Design the end closure of a hydraulic cylinder that balances a robot's arm. It must guide and seal a 25 mm rod at up to 310 bar, and stop the piston.

Distances run from the barrel's mouth. Inward: an M56 x 2 thread for 20 mm, then a smooth 52 mm bore from 28.4 to 51 mm. Two 8 mm oil ports open into that bore at 41 mm and must stay free. The piston has to stop at 51 mm, because its seals mustn't reach the cone just beyond.

Outward: the rod's end fitting comes within 91 mm, and a 30 mm long rubber boot, 62 mm across, must be bonded to your outer face. Stay within 130 mm diameter. It is fitted by hand tools. 300 a year.

Oil at 310 bar pushes on the ring between 52 and 25 mm: 1633 mm² x 31 = 51 kN. Sixteen millimetres of M56 thread carry this at about 37 MPa in shear, so ductile iron is ample, and it turns cleanly in one piece.

Inside the barrel, a 36 mm nose reaches to 51 mm and stops the piston. It leaves an 8 mm wide ring of space in front of the ports. Behind it a 51.94 mm spigot has a 5.5 mm groove for an O-ring, with a back-up ring on the thread's side, where pressure would squeeze the rubber into the gap.

The guide and both rod seals sit in the 115 mm head outside the barrel. The head is 58 mm long, which with the boot uses 88 of the 91 mm. A 15 mm guide band lies inboard of two step seals, so it runs in oil. Two 8 mm holes on a 90 mm circle take a pin spanner.

CAD program (CadQuery, mm):

```python
"""Gland. z runs along the barrel and rises outward; the barrel's mouth is at z = 447."""

import cadquery as cq

GROOVE_W = 4
GROOVE_DEPTH = 2.5
POINT = 0.36
BARREL_S = (74, 447)
ROD_D = 25
BARREL_MOUTH = 52
STROKE_END_S = 396
OILWAY_S = 406
OILWAY_D = 8
GLAND_D = 115
GLAND_S = (BARREL_S[1], 505)
GLAND_THREAD = (56, 2, 20)
STEP_SEAL, GUIDE_BAND = (5.5, 4.2), (1.5, 15)  # depth and width of the grooves; the seals' are those of ISO 7425
BACKUP_T = 1.5


def steps(start, *lands, chamfer, bore=False):
    """The outline of (diameter, end) lands from start on, with a chamfer on each edge that stands out."""
    way, points = -1 if bore else 1, []
    for k, (d, end) in enumerate(lands):
        r, before, after = d / 2, lands[k - 1][0] if k else None, lands[k + 1][0] if k + 1 < len(lands) else None
        first, last = (other is None or way * (d - other) > 3 * chamfer for other in (before, after))
        points += [(r - way * chamfer, start), (r, start + chamfer)] if first else [(r, start)]
        points += [(r, end - chamfer), (r - way * chamfer, end)] if last else [(r, end)]
        start = end
    return points


def grooves(d, groove_d, places, width):
    return [land for s in places for land in ((d, s - width / 2), (groove_d, s + width / 2))]


def turned(profile):
    """Revolves (radius, height) points about z."""
    return cq.Workplane("XZ").polyline(profile).close().revolve(360, (0, 0, 0), (0, 1, 0))


THREAD_S = BARREL_S[1] - GLAND_THREAD[2]
BACKUP_S = THREAD_S - 10 - BACKUP_T
ROD_SEALS = (GLAND_S[1] - 22, GLAND_S[1] - 10)
GUIDE_S = GLAND_S[1] - 38
SEAL_SEAT = BARREL_MOUTH - 2 * GROOVE_DEPTH
ROD_SEAL_SEAT = ROD_D + 2 * STEP_SEAL[0]
GLAND_BORE = ROD_D + 0.2
GLAND_NOSE_D, GLAND_SPIGOT_D = 36, BARREL_MOUTH - 0.06  # the nose stops the piston's seals short of the bore's cone

outside = steps(
    STROKE_END_S,
    (GLAND_NOSE_D, OILWAY_S + OILWAY_D / 2),
    (GLAND_SPIGOT_D, BACKUP_S - GROOVE_W),
    (SEAL_SEAT, BACKUP_S + BACKUP_T),
    (GLAND_SPIGOT_D, THREAD_S),
    (GLAND_THREAD[0], GLAND_S[0] - 4),
    (GLAND_THREAD[0] - 3, GLAND_S[0]),
    (GLAND_D, GLAND_S[1]),
    chamfer=0.3,
)
inside = steps(
    STROKE_END_S,
    (ROD_D + 2, GUIDE_S - 12),
    *grooves(GLAND_BORE, ROD_D + 2 * GUIDE_BAND[0], [GUIDE_S], GUIDE_BAND[1]),
    *grooves(GLAND_BORE, ROD_SEAL_SEAT, ROD_SEALS, STEP_SEAL[1]),
    (GLAND_BORE, GLAND_S[1]),
    bore=True,
    chamfer=0.2,
)

# for a pin spanner
PIN_CIRCLE_D, PIN_D, PIN_DEPTH = 90, 8, 10
pin_r = PIN_D / 2
pin_hole = turned([(0, 0.5), (pin_r, 0.5), (pin_r, -PIN_DEPTH), (0, -PIN_DEPTH - POINT * pin_r)])

result = turned(outside + inside[::-1])
for y in (PIN_CIRCLE_D / 2, -PIN_CIRCLE_D / 2):
    result = result.cut(pin_hole.translate((0, y, GLAND_S[1])))
```
